- The removable side of a robot's hollow upper arm; it lets the elbow into the fork. 500 a year.
- Datum: the shoulder axis x, from the arm's middle plane; z runs to the elbow axis at z = 260.
- Main casting: joint face at x = 44. M5 threads at (y, z) = (−32, 68), (52, 50), (−11, 114.5), (69.2, 131.6); 5 mm dowels at (−39, 52), (62.7, 167).
- Shoulder bearing 90 × 106 × 8: its inner ring sits on this piece, x = 62.5 to 70.5.
- A motor 80 mm across its corners passes along the shoulder axis, and cables follow it.
- Elbow: half width 55.5 mm. Its bearing 45 × 58 × 7 starts at x = 58, outer ring in this piece, with a 1.5 mm wave washer behind.
- A cover closes the outside at x = 83 with six M4 screws; two cable brackets take M3 screws there.
- Up to 1.1 kN at each bearing.

This is a hollow, curved shell with two precise seats. Sand casting in A356 gives the shell, with walls of about 5 mm, from a pattern that 500 a year can pay for. Only the faces, seats and holes are milled.

At the shoulder the bearing sits on a journal of 90 mm, and the motor must pass inside it. An 83 mm bore leaves 1.5 mm round the motor's corners and a 3.5 mm wall under the bearing. The bore's inner mouth is flared, so that the cables don't rub on an edge.

At the elbow the prong's inner face is at x = 57, 1.5 mm from the elbow. The 58 mm seat is deep enough for the bearing and its washer.

Both seats must line up with reducers in the other casting. The dowel holes are held to 0.03 mm, the elbow seat to 0.04 and the journal to 0.05. The M5 heads lie in 11 mm pockets, on 6 mm of metal. The cover and the brackets share the face at x = 83, so one cut serves both.

The part in CadQuery (millimetres):

```python
"""Upper arm cheek."""

import math
import cadquery as cq

UPPER_LENGTH = 260
WALL, STOCK, DRAFT = 5, 2, 1.2          # castings: wall, machining stock, draft
LAND = 6
LEAD_IN = 0.5
SNUG = 0.01
PITCH = {3: 0.5, 4: 0.7, 5: 0.8, 6: 1, 8: 1.25, 12: 1.75}
CLEAR = {3: 3.4, 4: 4.5, 5: 5.5, 6: 6.6, 8: 9, 10: 11}
DOWEL, DOWEL_LENGTH, DOWEL_SUNK = 5, 10, 6      # ISO 2338

J2_BEARING = (90, 106, 8)
J3_BEARING = (45, 58, 7)
WAVE_ROOM = 1.5
J2_BEARING_X = 62.5
DRUM, DRUM_HALF, DRUM_BORE = 120, 60, 110
FORK_TILT, FORK_RADIUS, FORK_TOP, LOBE, FORK_SEAT = 12, 54.5, 6, -140, 83
NOTCH_HALF, NOTCH_FLOOR, TRUNK_BLEND = 57, -106, 10
TRUNK_ROWS = [(5, -50, 50, 58, 6), (27, -54, 56, 58, 6), (70, -45, 69, 57.5, 6), (110, -35, 77, 57, 6), (160, -26, 68, 56, 6)]
UPPER_SPLIT, UPPER_POCKET = 44, 50      # the cheek comes off at the first, to let the elbow in
TRUNK_BOLTS = [(-32, 68, 180), (52, 50, 0)]             # y, z, way to the wall
LOBE_BOLTS, LOBE_DOWEL, TRUNK_DOWEL = [(-41, LOBE), (41, LOBE)], (42, -104), (-39, 52, 180)
J3_BEARING_X, PRONG_FLOOR = 58, 63
J2_HUB_BORE = 83
HUB_FLARE = 7
J2_HUB_END, J3_HUB_END = J2_BEARING_X + J2_BEARING[2], J3_BEARING_X + J3_BEARING[2]
BRACKET_HOLES = 44
BRACKET_Z = (-50, -90)
UPPER_COVER = 52.5
UPPER_COVER_SCREWS = [(0, 47, 90), (-47, -21, 180), (47, -21, 0), (-47, -124, 180), (47, -124, 0), (0, -193, 270)]

SIN, COS = math.sin(math.radians(FORK_TILT)), math.cos(math.radians(FORK_TILT))


def on_fork(y, z):
    """The (y, z) of a point that is given in the tilted frame of the fork."""
    return (y * COS - z * SIN, UPPER_LENGTH + y * SIN + z * COS)


def fork_plane(x):
    """A workplane across the J3 axis at x, upright in the fork."""
    return cq.Workplane(cq.Plane((x, *on_fork(0, 0)), (0, COS, SIN), (1, 0, 0)))


J3_AXIS = (0, UPPER_LENGTH)
UPPER_BOLTS = [(y, z) for y, z, _ in TRUNK_BOLTS] + [on_fork(*q) for q in LOBE_BOLTS]
UPPER_DOWELS = [TRUNK_DOWEL[:2], on_fork(*LOBE_DOWEL)]
BRACKET_POINTS = [on_fork(y, z) for z in BRACKET_Z for y in (-BRACKET_HOLES / 2, BRACKET_HOLES / 2)]
COVER_POINTS = [on_fork(x, FORK_TOP + y) for x, y, _ in UPPER_COVER_SCREWS]


def rod(d, start, end, at=((0, 0),)):
    """Cylinders along X, at (y, z) points."""
    return cq.Workplane("YZ", origin=(start, 0, 0)).pushPoints(list(at)).circle(d / 2).extrude(end - start)


def turned(profile, at=((0, 0),)):
    """Solids of revolution along X from their (x, radius) corners, at (y, z) points."""
    tool = cq.Workplane("XY").polyline(profile).close().revolve(360, (0, 0), (1, 0)).val()
    return cq.Compound.makeCompound([tool.moved(cq.Location((0, y, z))) for y, z in at])


def drill(at, mouth, way, steps):
    """Holes along X with a drill's point; steps are (diameter, depth), from the mouth on."""
    profile, deep = [(mouth, 0)], 0
    for d, depth in steps:
        profile += [(mouth + way * deep, d / 2), (mouth + way * depth, d / 2)]
        deep = depth
    profile.append((mouth + way * (deep + d / 2 * math.tan(math.radians(20))), 0))
    return turned(profile, at)


def tap(at, mouth, way, d, depth):
    core = round(20 * (d - PITCH[d]) + 0.01) / 20
    return drill(at, mouth, way, [(d, depth), (core, depth + 2 * PITCH[d])])


def ream(at, mouth, way, d, depth):
    return drill(at, mouth, way, [(d, depth), (round(d - 0.2, 1), depth + 1)])


def tabs(plane, points, radius, height, length=20):
    """Bosses that run from (x, y, angle) out to the wall."""
    for x, y, angle in points:
        a = math.radians(angle)
        plane = plane.moveTo(x + length / 2 * math.cos(a), y + length / 2 * math.sin(a))
        plane = plane.slot2D(length + 2 * radius, 2 * radius, angle)
    return plane.extrude(height)


def lobes(plane, radius):
    """Two circles, the second below the first, and their tangents."""
    return plane.moveTo(0, (FORK_TOP + LOBE) / 2).slot2D(FORK_TOP - LOBE + 2 * radius, 2 * radius, 90)


def section(z, y0, y1, half, n):
    """The outline across Z at z, y0 to y1 wide and 2 x half deep; n: 2 an ellipse, 6 nearly square. Both halves lean in, for draft."""
    y, wide, lean, edges = (y0 + y1) / 2, (y1 - y0) / 2, half * math.tan(math.radians(DRAFT)) * min(n - 2, 1), []
    for side in (-half, half):
        fine = []
        for k in range(401):
            c = math.cos(k * math.pi / 400)
            rise = math.sin(k * math.pi / 400) ** (2 / n) if 0 < k < 400 else 0
            fine.append(cq.Vector(side * rise, y + (wide - lean * rise) * math.copysign(abs(c) ** (2 / n), c), z))
        run = [0]
        for a, b in zip(fine, fine[1:]):
            run.append(run[-1] + (b - a).Length)
        points, i = [fine[0]], 0
        for k in range(1, 14):
            s = run[-1] * k / 14
            while run[i + 1] <= s:
                i += 1
            points.append(fine[i] + (fine[i + 1] - fine[i]) * ((s - run[i]) / (run[i + 1] - run[i])))
        points.append(fine[-1])
        ways = [cq.Vector(way * side, -lean, 0).normalized() * (run[-1] / 14) for way in (1, -1)]
        edges.append(cq.Edge.makeSpline(points, tangents=ways, parameters=list(range(15)), scale=False))
    return cq.Wire.assembleEdges(edges)


def even(rows, count=20):
    """Rows at even steps, on curves through the given ones, faired once so that the loft doesn't ripple."""
    steps = [b[0] - a[0] for a, b in zip(rows, rows[1:])]
    rates = [[(v - u) / h for u, v in zip(a, b)] for a, b, h in zip(rows, rows[1:], steps)]
    slopes = [rates[0], *([2 * p * q / (p + q) if p * q > 0 else 0 for p, q in zip(a, b)] for a, b in zip(rates, rates[1:])), rates[-1]]
    out = []
    for i in range(count):
        s, k = i * sum(steps) / (count - 1), 0
        while k < len(steps) - 1 and s > steps[k]:
            s, k = s - steps[k], k + 1
        t, h = s / steps[k], steps[k]
        out.append([(1 + 2 * t) * (1 - t) ** 2 * a + t * (1 - t) ** 2 * h * p + t * t * (3 - 2 * t) * b + t * t * (t - 1) * h * q
                    for a, b, p, q in zip(rows[k], rows[k + 1], slopes[k], slopes[k + 1])])
    return [out[0], *([(a + 2 * b + c) / 4 for a, b, c in zip(*three)] for three in zip(out, out[1:], out[2:])), out[-1]]


def body(rows, wall=0.0):
    """A smooth solid up Z through the rows; with wall, the room inside it."""
    return cq.Solid.makeLoft([section(z, y0 + wall, y1 - wall, half - wall, n) for z, y0, y1, half, n in even(rows)])


def drum(outline, half):
    """An outline at x = 0, drawn out to both sides with draft."""
    side = outline.extrude(half, taper=DRAFT)
    return side.union(side.mirror("YZ"))


def fork_notch(wall=0.0):
    """The round-bottomed gap between the prongs."""
    width = 2 * (NOTCH_HALF + wall)
    return (
        cq.Workplane(cq.Plane((0, *on_fork(90, 0)), (1, 0, 0), (0, -COS, -SIN)))
        .moveTo(0, NOTCH_FLOOR + NOTCH_HALF + 100)
        .slot2D(200 + width, width, 90)
        .extrude(180)
    )


def upper_skin():
    """The whole link, before the notch."""
    trunk = body(TRUNK_ROWS)
    fork = drum(lobes(fork_plane(0), FORK_RADIUS), FORK_SEAT + STOCK)

    def at_joint(edge):
        middle = cq.Vertex.makeVertex(*edge.positionAt(0.5).toTuple())
        return middle.distance(trunk) < 0.01 and middle.distance(fork.val()) < 0.01

    return (
        cq.Workplane(obj=trunk)
        .union(fork)
        .edges()
        .filter(at_joint)
        .fillet(TRUNK_BLEND)
        .union(drum(cq.Workplane("YZ").circle((DRUM + 1) / 2), DRUM_HALF + STOCK))
        .union(
            cq.Workplane("YZ", origin=(DRUM_HALF, 0, 0))
            .circle((J2_BEARING[0] + 9) / 2)
            .extrude(J2_HUB_END + STOCK - DRUM_HALF, taper=3)
        )
    )


def upper_room():
    """The hollow of the cheek."""
    lugs = [(y, z, 0 if y > 0 else 180) for y, z in [*LOBE_BOLTS, LOBE_DOWEL]]
    screws = [(x, FORK_TOP + y, angle) for x, y, angle in UPPER_COVER_SCREWS]
    depth = FORK_SEAT + 8 - PRONG_FLOOR
    # The opening under the cover: inside its land, between its screw bosses
    opening = (
        lobes(fork_plane(PRONG_FLOOR), UPPER_COVER - LAND + 1)
        .extrude(depth)
        .cut(tabs(fork_plane(PRONG_FLOOR), screws, 5, depth))
        .cut(rod(J3_BEARING[1] + 11, 0, J3_BEARING_X + 11, [J3_AXIS]))
    )
    throat = J2_HUB_BORE / 2 - STOCK        # the hub's inner mouth is flared for the harness
    flare = cq.Solid.makeCone(
        throat + HUB_FLARE + 1, throat - 1, HUB_FLARE + 2, cq.Vector(DRUM_HALF - WALL - 2, 0, 0), cq.Vector(1, 0, 0)
    )
    return (
        cq.Workplane(obj=body(TRUNK_ROWS, WALL))
        .union(rod(2 * (FORK_RADIUS - LAND - 0.5) - 2, UPPER_SPLIT - 8, PRONG_FLOOR + 1, [on_fork(0, LOBE)]))
        .cut(fork_notch(WALL))
        .cut(tabs(fork_plane(0), lugs, 5, UPPER_POCKET + STOCK))
        .cut(tabs(cq.Workplane("YZ"), TRUNK_BOLTS, 9, 70))
        .cut(tabs(cq.Workplane("YZ"), [TRUNK_DOWEL], 6, 70))
        .union(rod(DRUM_BORE, -38, DRUM_HALF - WALL - 1))
        .union(opening)
        .cut(rod(8, PRONG_FLOOR - 1, FORK_SEAT + 9, BRACKET_POINTS))
        .union(rod(J3_BEARING[1] - 6, NOTCH_HALF - 3, FORK_SEAT, [J3_AXIS]))
        .union(rod(J2_HUB_BORE - 2 * STOCK, 0, J2_HUB_END + 8))
        .union(cq.Workplane(obj=flare))
    )


# The casting, between its cheek face and its cover seat
cheek = (
    upper_skin()
    .intersect(
        cq.Workplane("XY")
        .box(FORK_SEAT - UPPER_SPLIT, 398, 498, centered=(False, True, False))
        .translate((UPPER_SPLIT, 0, -99))
    )
    .cut(fork_notch())
    .cut(upper_room())
)

# J3 bearing seat
seat, r = J3_HUB_END + WAVE_ROOM, J3_BEARING[1] / 2
cheek = cheek.cut(turned([
    (seat, 0), (seat, r), (NOTCH_HALF + LEAD_IN, r), (NOTCH_HALF, r + LEAD_IN),
    (NOTCH_HALF, r), (seat - 10.5, r), (seat - 10.5, 0),
], [J3_AXIS]))

# Hub end and hub bore
cheek = cheek.cut(rod(J2_BEARING[0] + 14, J2_HUB_END, J2_HUB_END + STOCK + 1))
r = J2_HUB_BORE / 2
cheek = cheek.cut(turned([
    (DRUM_HALF - 8, 0), (DRUM_HALF - 8, r), (J2_HUB_END - LEAD_IN, r), (J2_HUB_END, r + LEAD_IN),
    (J2_HUB_END, r), (J2_HUB_END + 1, r), (J2_HUB_END + 1, 0),
]))

# J2 journal and drum end
r, outside = (J2_BEARING[0] + SNUG) / 2, (J2_BEARING[0] + 20) / 2
cheek = cheek.cut(turned([
    (J2_BEARING_X, r), (J2_BEARING_X, outside), (J2_HUB_END + 1, outside),
    (J2_HUB_END + 1, r - LEAD_IN), (J2_HUB_END, r - LEAD_IN), (J2_HUB_END - LEAD_IN, r),
]))
r, outside = (J2_BEARING[0] + 5) / 2, (DRUM + 6) / 2
cheek = cheek.cut(turned([
    (DRUM_HALF, r), (DRUM_HALF, outside), (J2_BEARING_X + 1, outside), (J2_BEARING_X + 1, r),
]))

# Screw pockets, screws and dowels
result = (
    cheek
    .cut(rod(11, UPPER_POCKET, UPPER_POCKET + 12, UPPER_BOLTS))
    .cut(ream(UPPER_DOWELS, UPPER_SPLIT, 1, DOWEL + SNUG, DOWEL_LENGTH - DOWEL_SUNK + 1))
    .cut(drill(UPPER_BOLTS, UPPER_SPLIT, 1, [(CLEAR[5], UPPER_POCKET - UPPER_SPLIT + 0.5)]))
    .cut(tap(COVER_POINTS, FORK_SEAT, -1, 4, 9.5))
    .cut(tap(BRACKET_POINTS, FORK_SEAT, -1, 3, 7))
)
```
